Three gas lines, one propane and two oxygen, change from supply hose to torch hose beside a steel post on a robot's elbow. The post is 25 mm across; its axis and the pad it stands on are the datum. The bulkhead couplings point forward, 27.5 mm to the side of the axis, at heights of 144, 186 and 228 mm. Each has an M14 body, a 19 mm hexagon that bears 12 mm ahead of the axis, and a thread from 40 to 60 mm behind the hexagon for a nut 8 mm thick. A holder must carry them on the post, resist a 100 N tug on any hose, and never collect leaking gas. Each robot is fitted out singly, up to 1,500 a year.

The couplings want two parallel walls, between 40 and 52 mm apart, so that the nut sits fully on its thread. Rectangular steel tube of 50 × 30 × 2 mm has them ready made. A 126 mm length is sawn off and drilled straight through both walls at 14.5 mm, three times.

The 30 mm side suits the rest. Half of it plus the post's radius is 15 + 12.5 = 27.5 mm, so the tube lies against the post just where the couplings belong, and is welded there along its length. Between its rounded corners the wall is 22 mm flat, which just seats the hexagon's 21.9 mm across corners. S355 welds easily, and a 100 N tug is nothing to a closed section.

Both ends stay open. Leaking propane sinks out below, and little can gather inside.

The part in CadQuery (millimetres):

```python
"""Hose box.

The tube's own middle is at x = y = 0, so the post's axis is at x = 13, y = 27.5. x points forward, and z counts up from the pad.
"""

import cadquery as cq

BOOM_WALL = 2
HOSE_BOX_LONG, HOSE_BOX_WIDE = 50, 30
HOSE_BOX_LOW, HOSE_BOX_HIGH = 118, 244
COUPLINGS_Z = (228, 186, 144)

box = (
    cq.Workplane("XY", origin=(0, 0, HOSE_BOX_LOW))
    .rect(HOSE_BOX_LONG, HOSE_BOX_WIDE)
    .extrude(HOSE_BOX_HIGH - HOSE_BOX_LOW)
    .edges("|Z")
    .fillet(2 * BOOM_WALL)
    .faces("<Z or >Z")
    .shell(-BOOM_WALL)
)

couplings = (
    cq.Workplane("YZ")
    .pushPoints([(0, z) for z in COUPLINGS_Z])
    .circle(7.25)
    .extrude(HOSE_BOX_LONG, both=True)
)

result = box.cut(couplings)
```
